At the end of a lamp's arm, this part houses the joint that lets the shade tilt from straight to square. From the ball's centre, a ball of 11.9 mm is pushed toward the open end by a 390 N spring; seat, spring and a spindle head, all up to 11.9 mm across, fill the space behind it. An M13x1 plug, 12 mm long, closes the back, with its shoulder 36 mm from the centre. The ball's stem is 8 mm thick with flats 7 mm apart; it must stop at both ends of the tilt and may not spin. The shade's flange, 14 mm across, swings round 8 mm from the centre and has to stay clear. The shade weighs on the joint with 0.34 N·m. It is in view in a dry room, and 4,000 are made a year.

The flange's 8 mm swing limits the outside to 15 mm, which leaves 0.5 mm clear when the shade is square. The front edge is rounded to 2 mm so that it clears at the angles between.

The ball bears on a 90° cone behind the nose. The cone turns 390 N into 390 / sin 45° = 552 N on the ball, and at a friction coefficient of 0.15 and a 4.2 mm lever this alone holds about 0.35 N·m. The spring side adds to it.

A slot 7.2 mm wide guides the stem's flats and keeps it from spinning. One end of the slot stops the stem when straight, the other when square. Its inside corners have a 2.5 mm radius for the cutter.

Brass C360 is bored to 12 mm, coned and tapped 13.5 mm deep; the slot is milled last. The wall over the thread is 1 mm, which carries the spring's pull at 9 MPa. The outside is chromed.

CAD program (CadQuery, mm):

```python
"""Swivel sleeve."""

from math import radians, sin
import cadquery as cq

SLEEVE_D = 15
SLEEVE_L = 36
NOSE = 5.5
NOSE_ROUND = 2
SLEEVE_BORE = 12
PLUG_THREAD = 13
PLUG_TAP = 13.5
BALL_D = 11.9
STEM_D = 8
SLOT_W = 7.2
SLOT_CORNER = 2.5

r, bore, apex = SLEEVE_D / 2, SLEEVE_BORE / 2, BALL_D / 2 / sin(radians(45))
thread = SLEEVE_L - PLUG_TAP

# the ball lies in a 90 degree cone behind the nose
sleeve = (
    cq.Workplane("XZ")
    .moveTo(apex - NOSE, -NOSE)
    .lineTo(r - NOSE_ROUND, -NOSE)
    .tangentArcPoint((r, -NOSE + NOSE_ROUND), relative=False)
    .lineTo(r, SLEEVE_L - 0.3)
    .lineTo(r - 0.3, SLEEVE_L)
    .lineTo(PLUG_THREAD / 2, SLEEVE_L)
    .lineTo(PLUG_THREAD / 2, thread)
    .lineTo(bore, thread)
    .lineTo(bore, bore - apex)
    .close()
    .revolve(360, (0, 0, 0), (0, 1, 0))
)

# the slot's ends stop the stem when it is straight and when it is square
slot = (
    cq.Workplane("XY", origin=(-STEM_D / 2, 0, -NOSE))
    .box(SLEEVE_D, SLOT_W, NOSE + STEM_D / 2, centered=(False, True, False))
    .edges("|Z")
    .fillet(SLOT_CORNER)
)

result = sleeve.cut(slot)
```
